Ball blocks run on profile rails in a take-out robot. If the control fails, something at the rail's end has to catch them.

- The stop stands on the rail's own seat, directly beyond the rail's end. A glued rubber pad, up to 40 mm wide and 26 mm high, covers its struck face.
- Two M6 threads in the seat, 8 and 24 mm from the rail's end, on its centreline. The threaded wall is 12 mm thick in four places and 6.5 to 7.5 mm in three.
- Plates pass over the stop at 28 mm above the seat.
- The narrowest seat is 45 mm wide.
- Worst blow: 16 J into 24 mm of rubber. If the rubber gives by half, the peak is 2 x 16 J / 12 mm = 2.7 kN, about 15 mm above the seat.
- One design for all places; 840 a year.

A solid block does this with the fewest parts: 32 mm long, 40 wide and 26 high, milled from 6061 bar. The 40 x 26 face backs the whole pad, and the top stays 2 mm under the passing plates.

The blow tips the block about its far edge with 2.7 kN x 15 mm = 40 N m. The screw nearer the rail has a lever of 24 mm, so even alone it would see 1.7 kN, well within an M6 screw. That is why the block runs on 8 mm past the second screw.

The counterbores are 7 mm deep, which sinks the 6 mm heads below the top and leaves 19 mm under them. With that grip, a 30 mm screw reaches 11 mm into the thick wall and a 25 mm screw 6 mm into the thin ones. One block therefore serves all seven places with stock screws. It is tumbled and anodised.

The model, in build123d:

```python
"""Rail stop."""

from build123d import *

CLEARANCE = {3: 3.4, 4: 4.5, 5: 5.5, 6: 6.6, 8: 9, 12: 13.5, 16: 17.5}
COUNTERBORE = {4: 8.2, 5: 9.5, 6: 11, 8: 15}
STOP = (32, 40, 26)
STOP_BOLTS = 16
STOP_GRIP = 19
WAYS = {"+X": (1, 0, 0), "-X": (-1, 0, 0), "+Y": (0, 1, 0), "-Y": (0, -1, 0), "+Z": (0, 0, 1), "-Z": (0, 0, -1)}
CUT = Mode.SUBTRACT


def pair(apart, middle=0):
    return middle - apart / 2, middle + apart / 2


def grid(firsts, seconds):
    return [(a, b) for a in firsts for b in seconds]


def frame(origin, z="+Z", x=None):
    """A place whose z and x point along the ways named."""
    return Plane(origin, x_dir=WAYS[x or ("+Y" if z[1] == "X" else "+X")], z_dir=WAYS[z]).location


def on(face, level, spots):
    """Places on the face that looks along a way; spots give the other two coordinates."""
    k = "XYZ".index(face[1])
    return [frame((*spot[:k], level, *spot[k:]), face) for spot in spots]


def raised(places, height):
    return [p * Pos(0, 0, height) for p in places]


def outline(points):
    """A polygon; a third number rounds that corner."""
    with BuildSketch() as sketch:
        Polygon(*[p[:2] for p in points], align=None)
        for p in points:
            if len(p) > 2 and p[2]:
                fillet(sketch.vertices().sort_by_distance((*p[:2], 0))[0], p[2])
    return sketch.sketch


def oblong(us, vs, r=0):
    (u0, u1), (v0, v1) = sorted(us), sorted(vs)
    return outline([(u0, v0, r), (u1, v0, r), (u1, v1, r), (u0, v1, r)])


def across(axis, level):
    """The sketch plane square to an axis: (y, z) across X, (x, z) across Y, (x, y) across Z."""
    return {"X": Plane.YZ.offset(level), "Y": Plane.XZ.offset(-level), "Z": Plane.XY.offset(level)}[axis]


def prism(sketch, axis, span, mode=Mode.ADD):
    extrude(across(axis, min(span)) * sketch, abs(span[1] - span[0]), dir=WAYS["+" + axis], mode=mode)


def disc(d, zs, mode=Mode.ADD, places=(Location(),)):
    with Locations(*raised(places, sum(zs) / 2)):
        Cylinder(d / 2, abs(zs[1] - zs[0]), mode=mode)


def drill(places, d, depth):
    disc(d, (-depth, 0), CUT, places)


def counterbore(places, m, through, grip):
    drill(places, CLEARANCE[m], through)
    drill(places, COUNTERBORE[m], through - grip)


STOP_HOLES = grid(pair(STOP_BOLTS, STOP[0] / 2), [0])

with BuildPart() as stop:
    prism(oblong((0, STOP[0]), pair(STOP[1]), 1), "Z", (0, STOP[2]))
    counterbore(on("+Z", STOP[2], STOP_HOLES), 6, STOP[2], STOP_GRIP)

result = stop.part
```
